A roller-lever air valve senses the height of a lifting arm. It needs a bracket on the front face of the arm's steel post, upright and square to that face. The face is 120 mm wide, but an opening for the arm, 68 mm wide, takes its middle up to 215 mm above the arm's lower pivot, so the bracket stands on the strip beside it. The valve, 120 g with its lever, has two M5 screws side by side, 26 and 46 mm out from the face. Their height above the arm's lower pivot must be adjustable on site from 120 to 160 mm, since that sets where the valve trips. The bracket stays with the post for life. 60 a year, indoors.

The load is next to nothing; what matters is the adjustment. I use a flat plate of 3 mm S235, laser-cut and welded by its edge to the post.

Two upright slots, 5.5 mm wide with 40 mm between their end centres, let both screws travel from 120 to 160 mm. They don't keep the valve upright while it is moved: the screws are 20 mm apart with 0.5 mm of play in the slots, so one can stand higher than the other and the valve can lean by up to 13°. Its side must be set parallel to the plate's outer edge before the screws are tightened. The plate reaches 58 mm out from the post, which leaves 9 mm of metal beside the outer slot and above both.

The seam runs from 104 to 145 mm above the pivot. Over those 41 mm the plate meets the post; above them its edge steps back 14 mm. The free corners are rounded.

CAD program (build123d, mm):

```python
"""Switch plate. x runs from the post's middle, with the post's front face at x = 30; y is the height above the arm's lower pivot."""

from build123d import *

POST_X = 60
SWITCH_PLATE_T = 3
SWITCH_BOLTS = (56, 76)
SWITCH_BOLT_Z = 120
CLEAR = {3: 3.4, 4: 4.5, 5: 5.5, 6: 6.6, 8: 9, 10: 11, 12: 13.5, 16: 17.5}


def outline(*corners, plane=Plane.XY):
    """A sketch through corners (x, y) or (x, y, radius)."""
    with BuildSketch(plane) as sketch:
        area = sum(a[0] * b[1] - b[0] * a[1] for a, b in zip(corners, corners[1:] + corners[:1]))
        Polygon(*[c[:2] for c in corners][::1 if area > 0 else -1], align=None)
        for x, y, radius in (c for c in corners if len(c) > 2):
            fillet(sketch.vertices().sort_by_distance((x, y, 0))[0], radius)
    return sketch.sketch


with BuildPart() as plate:
    with BuildSketch():
        add(outline((POST_X / 2, 104), (88, 104, 6), (88, 172, 12), (44, 172, 10), (44, 145, 4), (POST_X / 2, 145)))
        with Locations(*[(x, SWITCH_BOLT_Z + 20) for x in SWITCH_BOLTS]):
            SlotCenterToCenter(40, CLEAR[5], rotation=90, mode=Mode.SUBTRACT)  # sets the height at which the valve trips
    extrude(amount=SWITCH_PLATE_T)

result = plate.part
```
